Design the plug that closes the top of a landing gear's shock strut. Nitrogen and oil press on it from below; above it the cylinder is open to the air.

- It goes in from below, through a 260 mm bore, into a recess 250 mm in diameter and 60 mm deep. The recess ends in a ledge with a 190 mm opening.
- A steel tube, 120 mm outside and 80 mm inside, hangs from its underside on the same axis. It is to be joined for good, and carries the strut's orifice plate, whose ring seals in the piston's 180 mm bore.
- Pressure: 168 bar parked, 336 bar at the 2 g limit, with a factor of 1.5 before yield.
- On rebound the oil pulls the tube down.
- The cylinder wall round the recess may be drilled.
- 40 a year.

The pressure does the holding: it pushes the plug up against the ledge. The plug is a solid disc, 249.9 mm across and 60 mm thick. Over the 190 mm opening it bends like a plate: 1.24 × 33.6 × (95 / 60)² = 104 MPa, or 156 with the factor. At 35 mm it would see 460 MPa, past the yield of S355.

That steel is chosen because the tube is welded on. A harder alloy steel would need much more preheating to avoid cracks. A spigot 79.6 mm across and 15 mm long centres the tube for the weld.

Two grooves run round the rim. The lower one, 12.3 mm wide, holds a T-seal with back-up rings. The upper one, 17 mm wide, takes the tips of two M16 set screws through the cylinder wall, which hold the plug up when the strut has no pressure. They needn't bear the rebound pull: the pressure that pulls the orifice plate down also pushes the plug up, and the plate has only (180 / 250)² = 52% of the plug's area. Both grooves lie outside the opening, so they don't weaken the loaded span.

The part in CadQuery (millimetres):

```python
"""Bulkhead."""

import cadquery as cq

PLAY = 0.1
EDGE = 1
HEAD_D = 250
HEAD_Z = 1440
HEAD_H = 60
TUBE_D = 120
TUBE_WALL = 20
HEAD_SEAL = (238.4, 12.3)  # root, width: T-seal in an ISO 3601-2 groove of back-up width
HEAD_LOCK_Z = 1482
HEAD_LOCK_R = 118
HEAD_SEAL_Z = 15
HEAD_LOCK, TUBE_SPIGOT = (2 * HEAD_LOCK_R, 17), (TUBE_D - 2 * TUBE_WALL - 0.4, 15)


def groove(seal, z, lands):
    """A groove round the rim, centred at height z and cut from the diameter of its lands."""
    root, width = seal
    return (
        cq.Workplane("XY", origin=(0, 0, z - width / 2))
        .circle(lands / 2 + 1)
        .circle(root / 2)
        .extrude(width)
    )


r, (d, h), lock = (HEAD_D - PLAY) / 2, TUBE_SPIGOT, HEAD_LOCK_Z - HEAD_Z

result = (
    cq.Workplane("XZ")
    .polyline([
        (0, -h), (d / 2 - EDGE, -h), (d / 2, EDGE - h), (d / 2, 0),
        (r - EDGE, 0), (r, EDGE), (r, HEAD_H - 3), (r - EDGE, HEAD_H), (0, HEAD_H),
    ])
    .close()
    .revolve(360, (0, 0), (0, 1))
    .cut(groove(HEAD_SEAL, HEAD_SEAL_Z, HEAD_D))
    .cut(groove(HEAD_LOCK, lock, HEAD_D))
)
```
